- Lower body of a cordless kettle's power base; it carries the connector, cord and deck. 200,000 a year.
- Datum: table and kettle axis; the cord leaves at 0°.
- Connector: two 3 mm screws 25 mm from the axis, at 90° and 270°, seats 10 mm up. Its drains open 8 mm up, within radius 18.4 mm; wiring lies outside that.
- Cord, 7.2 mm: its clamp has screws 32 mm out, 8 mm either side, seats 10 mm up, and presses the cord to 6 mm. Pull 60 N.
- Deck: three 3 mm screws from below, radius 44.5 mm, at 90°, 210° and 330°; its bosses end 13 mm up.
- Trim ring: rests 18.5 mm up; its spigot is 134 mm across.
- Five feet, radius 54 mm, first at 270°: 3.6 mm stems gripping a 2 mm floor, 2 mm off the table.
- Carries a 27 N kettle, encloses mains parts and gets wet.
- About 0.2 m of spare cord must stow underneath.

Mains parts and spilt water call for an insulating, flame-retardant shell, and the many seats make it a moulding: polypropylene V0 with 2 mm walls. The dish flares to 139.6 mm at the rim, where the trim rests.

Spare cord lies in a ring channel between radii 40 and 49 mm, 9 mm deep. Three tabs keep it in, and windows above them let the mould's core reach down to form them. The two cord tunnels are 105° apart. If they lay nearly in line, the dish could fold along them as it cools.

Bosses with 2.4 mm pilot holes bring connector and clamp to their 10 mm seats. A ring wall up to 8 mm keeps the connector's drips away from the wiring. Ten 4 mm drains empty the floor: three inside that wall, two outside it and five between the feet, in the outer trough. The three inside lie 14.4 mm from the axis at 75°, 195° and 315°. Without them, some 4 ml of drips fills the floor there to the connector's underside, and more can then reach the contacts and the wiring. The gate sits on a small skid that ends 0.4 mm above the table.

The part in CadQuery (millimetres):

```python
"""Base housing."""

from math import cos, radians, sin, tan
import cadquery as cq

DRAFT = 1
WALL = 2
PILOT = 2.4
CLEAR = 3.3
BOSS = 6.5
BASE_Z = 2
BASE_TOP = 18.5
STORE_R, STORE_Z, SECOND_EXIT = (40, 49), 11, 105  # channel for spare cord; its two exits are well out of line, so that the dish doesn't fold along them
HOUSING = [(0, BASE_Z), (STORE_R[0], BASE_Z), (STORE_R[0] + 0.3, STORE_Z), (STORE_R[1] - 0.3, STORE_Z), (STORE_R[1], BASE_Z), (59.5, BASE_Z), (69.8, BASE_TOP)]
FOOT_R = 54
FOOT_STEM = 3.6
SKID = (14, -54)
FEET, FIRST_FOOT = 5, 270
DECK_SCREW_R, DRAIN_R, DRAIN_D = sum(STORE_R) / 2, 30, 4
CORD_D, CLAMP_X, CLAMP_Y = 7.2, 32, 8
SUMP_R, SUMP_Z = (18.4, 20), 8  # the wall that keeps the connector's drains from the wiring
POST_Z = 10
POST_EAR = 25


def polar(r, angle):
    return (r * cos(radians(angle)), r * sin(radians(angle)))


def beside(line, gap):
    """The same line of corners, moved to its left."""
    points = [cq.Vector(u, v) for u, v in line]
    normals = [cq.Vector(a.y - b.y, b.x - a.x).normalized() for a, b in zip(points, points[1:])]
    moved = []
    for p, a, b in zip(points, normals[:1] + normals, normals + normals[-1:]):
        q = p + (a + b) * (gap / (1 + a.dot(b)))
        moved.append((q.x, q.y))
    return moved


def turned(corners):
    return cq.Workplane("XZ").polyline(corners).close().revolve(360, (0, 0, 0), (0, 1, 0))


def post(d, height):
    """A drafted boss, d across at its tip; it hangs if the height is negative."""
    root = d / 2 + abs(height) * tan(radians(DRAFT))
    return cq.Solid.makeCone(root, d / 2, abs(height), cq.Vector(0, 0, 0), cq.Vector(0, 0, height))


POST_SCREWS = [(0, POST_EAR), (0, -POST_EAR)]
CLAMP_SCREWS = [(CLAMP_X, CLAMP_Y), (CLAMP_X, -CLAMP_Y)]


def cord_ways(gap=0):
    """The tunnel from the hub to the rim and the one from the store to the rim, or bodies that much larger."""
    half, outer = CORD_D / 2 + 0.3 + gap, STORE_R[1] - 3
    top = STORE_Z + gap
    arch = (
        cq.Sketch()
        .polygon([(-half - 0.3, 0), (half + 0.3, 0), (half, top), (-half, top), (-half - 0.3, 0)])
        .vertices(">Y")
        .fillet(2 + gap)
    )
    ways = cq.Workplane("XY")
    for angle, start in ((0, outer if gap else STORE_R[0] - 4), (SECOND_EXIT, outer)):
        plane = cq.Plane(
            origin=(*polar(start, angle), 0),
            xDir=(*polar(1, angle + 90), 0),
            normal=(*polar(1, angle), 0),
        )
        ways.add(cq.Workplane(plane).placeSketch(arch).extrude(40))
    return ways


def housing_room():
    """The inside of the base, over its floor, cord store and tunnels."""
    inner = beside(HOUSING, WALL)
    top = BASE_TOP + 20
    return turned(inner + [(inner[-1][0], top), (0, top)]).cut(cord_ways(WALL))


def tab_windows():
    spread = 2 * STORE_Z * tan(radians(2))
    window = (
        cq.Workplane("XY", origin=(STORE_R[1] - 1.3, 0, BASE_Z + WALL))
        .rect(2.8, 8.2)
        .workplane(offset=STORE_Z)
        .rect(2.8 + spread, 8.2 + spread)
        .loft(ruled=True)
    )
    windows = cq.Workplane("XY")
    for angle in (60, 180, 300):
        windows.add(window.rotate((0, 0, 0), (0, 0, 1), angle))
    return windows


floor = BASE_Z + WALL
housing = turned(HOUSING + [(0, BASE_TOP)]).cut(housing_room()).cut(cord_ways())
housing = housing.union(
    turned([(SUMP_R[0], floor), (SUMP_R[1], floor), (SUMP_R[1] - 0.1, SUMP_Z), (SUMP_R[0] + 0.1, SUMP_Z)])
)

housing = housing.union(
    cq.Workplane("XY", origin=(0, 0, floor))
    .pushPoints(POST_SCREWS + CLAMP_SCREWS)
    .eachpoint(post(BOSS, POST_Z - floor), True)
)
housing = housing.cut(
    cq.Workplane("XY", origin=(0, 0, floor - 0.6))
    .pushPoints(POST_SCREWS + CLAMP_SCREWS)
    .circle(PILOT / 2)
    .extrude(8)
)
housing = housing.union(
    cq.Workplane(obj=post(6, 0.4 - BASE_Z).moved(cq.Location(cq.Vector(*SKID, BASE_Z))))
)

base = cq.Workplane("XY", origin=(0, 0, BASE_Z))
housing = housing.cut(
    base.polarArray(FOOT_R, FIRST_FOOT, 360, FEET).circle(FOOT_STEM / 2).extrude(WALL)
)
housing = housing.cut(
    base.pushPoints([polar(DRAIN_R, 195), polar(DRAIN_R, 240)]).circle(DRAIN_D / 2).extrude(WALL)
)  # drains of the floor between the ring wall and the cord store
housing = housing.cut(
    base.polarArray(SUMP_R[0] - 4, 75, 360, 3).circle(DRAIN_D / 2).extrude(WALL)
)  # drains of the floor inside the ring wall, for the connector's drips
housing = housing.cut(
    base.polarArray(FOOT_R, FIRST_FOOT + 180 / FEET, 360, FEET).circle(DRAIN_D / 2).extrude(WALL)
)  # drains of the trough round the cord store
housing = housing.cut(
    cq.Workplane("XY", origin=(0, 0, STORE_Z))
    .polarArray(DECK_SCREW_R, 90, 360, 3)
    .circle(CLEAR / 2)
    .extrude(WALL)
)
housing = housing.union(
    base.polarArray(STORE_R[1] - 0.8, 60, 360, 3).rect(3.6, 8).extrude(WALL)
)  # tabs hold the stored cord
housing = housing.cut(tab_windows())

result = housing
```
